A doorway 847 mm high in a generator's canopy is bounded on its latch side by a steel post, 4 mm thick and 50 mm deep, which has nothing for the door's seal or latch to hold on to. The push-on seal grips 2 mm sheet and already has lips on the other three sides, 15 mm wide with their front 25 mm behind the wall's outer face; those above and below take up the doorway's first and last 15 mm, but the one below stops 15.5 mm short of the post. The latch's cam, turned by hand, pulls from behind on a plane 27 mm from the outer face, and its tip passes 7 mm from the post's side. There is such a doorway on both sides of the set, outdoors, so 600 pieces are needed a year.

The seal needs a 2 mm edge and the post is 4 mm thick, so the lip is a part of its own: an angle of 2 mm DC01, cut by laser, folded once and welded to the post before coating.

One leg stands 15 mm into the doorway, with its front 25 mm behind the wall's face. It continues the other three lips, so the seal runs round in one plane. Its back lies at 27 mm, where the cam pulls, and the cam laps it by 8 mm.

The other leg is 20 mm wide and lies flat on the post's side. It ends 45 mm behind the wall's face, which leaves 5 mm of the post for a weld along its edge.

The angle is 830 mm long. It is welded with its lower end 1 mm above the doorway's foot, and its upper end clears the lip above by 1 mm. It passes the end of the lip below with 0.5 mm to spare. Both ends are alike, so the same piece turned over fits the doorway on the other side.

An angle that stopped 16 mm short at the bottom too, 815 mm long, would leave the doorway's bottom corner at the post open, 15.5 mm wide and 16 mm high, because the lip below does not reach the post. The seal would have no sheet behind it there, and rain could get past.

The model, in build123d:

```python
"""Post lip."""

from functools import cache
from build123d import *

SKID_H = 300
SHEET = 2
PANEL_FLANGE = 45
JAMB, LIP = 25, 15  # depth of the door rebate and the lip that carries the seal
LINTEL_Z = 1147
BAY_H = LINTEL_Z - SKID_H


def across(axis, at=0):
    """The sketch plane square to an axis; its coordinates are (y, z), (x, z) or (x, y)."""
    return {"X": Plane.YZ.offset(at), "Y": Plane.XZ.offset(-at), "Z": Plane.XY.offset(at)}[axis]


def outline(*corners):
    """A polygon of corners (u, v), or (u, v, radius) where they are rounded."""
    with BuildSketch() as sketch:
        Polygon(*(corner[:2] for corner in corners), align=None)
        for u, v, *radius in corners:
            if radius and radius[0]:
                fillet(sketch.vertices().sort_by_distance((u, v, 0))[0], radius[0])
    return sketch.sketch


def prism(sketch, axis, start, end, mode=Mode.ADD):
    """Extrudes a sketch along an axis, from start to end."""
    way = {"X": Axis.X, "Y": Axis.Y, "Z": Axis.Z}[axis].direction
    extrude(across(axis, start) * sketch, amount=end - start, dir=way, mode=mode)


def folded(corners, thickness=SHEET, radius=None):
    """The section of a folded sheet. One face runs through the corners, the metal lies to its left; bends have an inside radius of one thickness unless given."""
    points = [Vector(corner[:2]) for corner in corners]
    lefts = [(b - a).normalized().rotate(Axis.Z, 90) for a, b in zip(points, points[1:])]
    face, back = [], []
    for corner, point, before, after in zip(corners, points, lefts[:1] + lefts, lefts + lefts[-1:]):
        inside, turn = corner[2] if len(corner) > 2 else radius or thickness, before.cross(after).Z
        radii = (0, 0) if abs(turn) < 1e-9 else (inside + thickness, inside)[::1 if turn > 0 else -1]
        behind = point + (before + after) * (thickness / (1 + before.dot(after)))
        face.append((point.X, point.Y, radii[0]))
        back.append((behind.X, behind.Y, radii[1]))
    return outline(*face, *back[::-1])


@cache
def make_post_lip():  # carries the engine door's seal and takes its cam
    half = (BAY_H - LIP) / 2 - 1  # its middle lies LIP / 2 below the doorway's
    with BuildPart() as lip:
        prism(folded([(0, PANEL_FLANGE), (0, JAMB), (LIP, JAMB)]), "Z", -half, half)
    return lip.part


result = make_post_lip()
```
